In a small handling arm this body tilts between the prongs of a fork and carries the tool's reducer in a cap. Datum: wrist centre, y along the tilt axis, x toward the tool; mm.

- Prongs' inner faces at y = ±31.5; their ends are rounded at 36 radius. The body tilts ±135°.
- Tilt reducer's output at y = 12.5: spigot 10, six M4 on a 27 circle, 44° apart, centred on −x. Its 50 body enters from +y through a 62 × 5 seal.
- At −y: bearing 35 × 47 × 7 behind a 47 × 4 seal.
- Two mitre gears, 19.4 across, meet at the datum and reach 13 along −y and +x.
- Pinion bearings 22 outside, from x = 20 to 42.5.
- Cap at x = 44, centred in the pinion bearings' bore; M3 at y = ±21, z = ±30.
- Gears must be greasable from outside.
- Tilt torque 44 N m peak; IP67.
- 3,000 a year.

Two bearing lines cross at right angles here, and the gear mesh depends on both. One casting has seats on both lines, so they are machined from common faces. I use A356, gravity die cast with cores from both ends of the drum, then heat-treated, milled and painted.

The drum is 72 mm across and 60 wide, 1.5 mm clear of each prong. A 6 mm wall divides it: the tilt reducer on one side, a 36 mm gear chamber on the other. The six screws need 44 / (6 × 0.0135 × 0.15) = 3.6 kN each to hold by friction. Their pattern is open toward +x, where the pinion's bore thins the wall to 1.5 mm.

The pinion's bore runs straight in from the front face, so both its bearings and the cap's spigot share one diameter and one line. The neck flares to its full width only from x = 37, just outside the prongs' 36 mm ends. At full tilt that part lies between the prongs, where its 61.6 mm width leaves 0.7 mm a side, so it can't be made wider. Two M4 ports lead into the gear chamber, so grease can go in at one while air leaves at the other.

The model, in CadQuery:

```python
"""Wrist body. B is the tilt axis; S, L, U and R are other joints of the arm."""

import math
import cadquery as cq

SIDES = (-1, 1)
STOCK = 1.5
LEAD_IN = 0.5
GRIP = 0.02
LIGHT_GRIP = 0.01  # a small bearing's seat is so much under size, a larger one's by GRIP; small bearings have less play to give
ZERO_W, ZERO_DEPTH, ZERO_LENGTH = 2, 2, 3  # a slot or hole on each side of a joint's seam; a key that enters both sets its zero
PITCH = {3: 0.5, 4: 0.7}
CLEAR = {4: 4.5}
PRONG_PAD = 36.5
WRIST_R = 36
WRIST_HALF, WRIST_FACE, WRIST_FLANGE_T = 30, 44, 7
CAP_R = 31
CAP_LUGS = [(y * 21, z * 30) for y in SIDES for z in SIDES]
CAP_LUG_R = 4.5
WRIST_PORTS = [(70, -7.5), (93, 3.5)]  # grease plugs: angle from the nose, and y
WRIST_BEARING, WRIST_SEAL_W, WRIST_CAVITY = (35, 47, 7), 4, 36  # 6807
PINION_BEARING = (10, 22, 6)
PINION_START = 20

# The B joint's gear, size 17, and its socket
GEAR_FLANGE, GEAR_REACH, GEAR_SPIGOT = 6, 30, 10
OUT_PCD, OUT_M = 27, 4
SEAL_D, SEAL_W = 62, 5
ROOM_D = 52
WALL = 6
OUTPUT_Y = PRONG_PAD + GEAR_FLANGE - GEAR_REACH
WRIST_WALL_Y = OUTPUT_Y - WALL

NOSE_OUTLINE = [(0, 0, CAP_R - 0.2), (*CAP_LUGS[3], CAP_LUG_R), (0, -25, 60), (*CAP_LUGS[1], CAP_LUG_R), (0, 0, CAP_R - 0.2), (*CAP_LUGS[0], CAP_LUG_R),
                (0, 25, 60), (*CAP_LUGS[2], CAP_LUG_R)]


def band(x, circles, inset=0):
    """The wire at x of a band that runs anticlockwise round circles (y, z, radius), set in by inset."""
    rounds = [(y, z, r - inset) for y, z, r in circles]
    normals = []
    for (ay, az, ra), (by, bz, rb) in zip(rounds, rounds[1:] + rounds[:1]):
        normals.append(math.atan2(bz - az, by - ay) - math.acos((ra - rb) / math.hypot(by - ay, bz - az)))

    def on(k, t):
        y, z, r = rounds[k]
        return y + r * math.cos(t), z + r * math.sin(t)

    outline = cq.Workplane("YZ", origin=(x, 0, 0)).moveTo(*on(0, normals[-1]))
    for k in range(len(rounds)):
        start, end = normals[k - 1], normals[k]
        sweep = (end - start) % math.tau
        outline = outline.threePointArc(on(k, start + sweep / 2), on(k, end)).lineTo(*on((k + 1) % len(rounds), end))
    return outline.close().val()


def turned(profile):
    """Revolves a profile of (radius, y) about the B axis."""
    return cq.Workplane("XY").polyline(profile).close().revolve(360, (0, 0), (0, 1))


# A drum on the B axis, with stock on its ends and draft from its middle
end, lean = WRIST_HALF + STOCK, WRIST_HALF * math.tan(math.radians(0.7))
drum = turned([(0, -end), (WRIST_R - lean, -end), (WRIST_R, 0), (WRIST_R - lean, end), (0, end)])

# A neck that flares into the flange for the cap
neck = cq.Solid.makeLoft(
    [band(x, NOSE_OUTLINE, inset)
     for x, inset in ((10, 3.5), (WRIST_FACE - WRIST_FLANGE_T - 5, 3), (WRIST_FACE - WRIST_FLANGE_T, 0), (WRIST_FACE, 0))], True)

# Spot face, seal's seat, room down to the output's wall, and pilot hole for the output's spigot
skim_r, skim_y = WRIST_R + 1, WRIST_HALF + 2 * STOCK
seal_r, room_r, pilot_r = SEAL_D / 2, ROOM_D / 2, GEAR_SPIGOT / 2
seal_floor = WRIST_HALF - SEAL_W - 0.5
belt_side = turned([
    (0, skim_y), (skim_r, skim_y), (skim_r, WRIST_HALF),
    (seal_r + LEAD_IN, WRIST_HALF), (seal_r, WRIST_HALF - LEAD_IN), (seal_r, seal_floor),
    (room_r, seal_floor), (room_r, OUTPUT_Y),
    (pilot_r + LEAD_IN, OUTPUT_Y), (pilot_r, OUTPUT_Y - LEAD_IN), (pilot_r, WRIST_WALL_Y - STOCK), (0, WRIST_WALL_Y - STOCK)])

# Spot face, support bearing's seat with a relief behind it, and cavity
seat_r, relief_r, cavity_r = (WRIST_BEARING[1] - GRIP) / 2, (WRIST_BEARING[1] - 4) / 2, WRIST_CAVITY / 2
seat_floor = -WRIST_HALF + WRIST_SEAL_W + WRIST_BEARING[2]
bevel_side = turned([
    (0, -skim_y), (skim_r, -skim_y), (skim_r, -WRIST_HALF),
    (seat_r + LEAD_IN, -WRIST_HALF), (seat_r, -WRIST_HALF + LEAD_IN), (seat_r, seat_floor),
    (relief_r, seat_floor), (relief_r, seat_floor + 1.5),
    (cavity_r, seat_floor + 1.5), (cavity_r, WRIST_WALL_Y), (0, WRIST_WALL_Y)])

# Bore for the bevel pinion and its bearings
pinion_r, bore_r = (PINION_BEARING[1] - LIGHT_GRIP) / 2, (PINION_BEARING[1] - 2) / 2
nose = (
    cq.Workplane("XY")
    .polyline([(WRIST_FACE, 0), (WRIST_FACE, pinion_r + LEAD_IN), (WRIST_FACE - LEAD_IN, pinion_r), (PINION_START, pinion_r),
               (PINION_START, bore_r), (4.5, bore_r), (4.5, 0)])
    .close()
    .revolve(360, (0, 0), (1, 0))
)

body = drum.union(cq.Workplane(obj=neck)).cut(belt_side).cut(bevel_side).cut(nose)

# Screw holes through the output's wall; they leave a gap for the bevel pinion
output = cq.Workplane(cq.Plane(origin=(0, OUTPUT_Y, 0), xDir=(1, 0, 0), normal=(0, 1, 0)))
body = body.copyWorkplane(output).polarArray(OUT_PCD / 2, 70, 44, 6, fill=False).hole(CLEAR[OUT_M], WALL + STOCK)

# Tapped holes for the cap
body = (
    body.copyWorkplane(cq.Workplane("YZ", origin=(WRIST_FACE, 0, 0)))
    .pushPoints(CAP_LUGS)
    .cboreHole(3 - PITCH[3], 3, 7, 7 + 3 * PITCH[3])
)

# Grease plugs: spot face, thread, and drilling into the cavity
for angle, y in WRIST_PORTS:
    way = cq.Vector(math.cos(math.radians(angle)), 0, math.sin(math.radians(angle)))
    p = way * (WRIST_R - 2) + cq.Vector(0, y, 0)
    spot = cq.Workplane(cq.Plane(origin=p + way * 3, xDir=(0, 1, 0), normal=way))
    plug = cq.Workplane(cq.Plane(origin=p, xDir=(0, 1, 0), normal=way))
    body = body.copyWorkplane(spot).pushPoints([(0, 0)]).hole(9, 3)
    body = body.copyWorkplane(plug).pushPoints([(0, 0)]).cboreHole(3.3, 4, 7, WRIST_R - WRIST_CAVITY / 2 - 1.5)

# Zero slot in the rim
slot_in, slot_out = WRIST_R - ZERO_DEPTH, WRIST_R + ZERO_W + ZERO_W / 2
zero_slot = (
    cq.Workplane("XZ", origin=(0, -WRIST_HALF + ZERO_LENGTH, 0))
    .center(0, (slot_in + slot_out) / 2)
    .slot2D(slot_out - slot_in, ZERO_W, 90)
    .extrude(ZERO_LENGTH + 1)
)

result = body.cut(zero_slot)
```
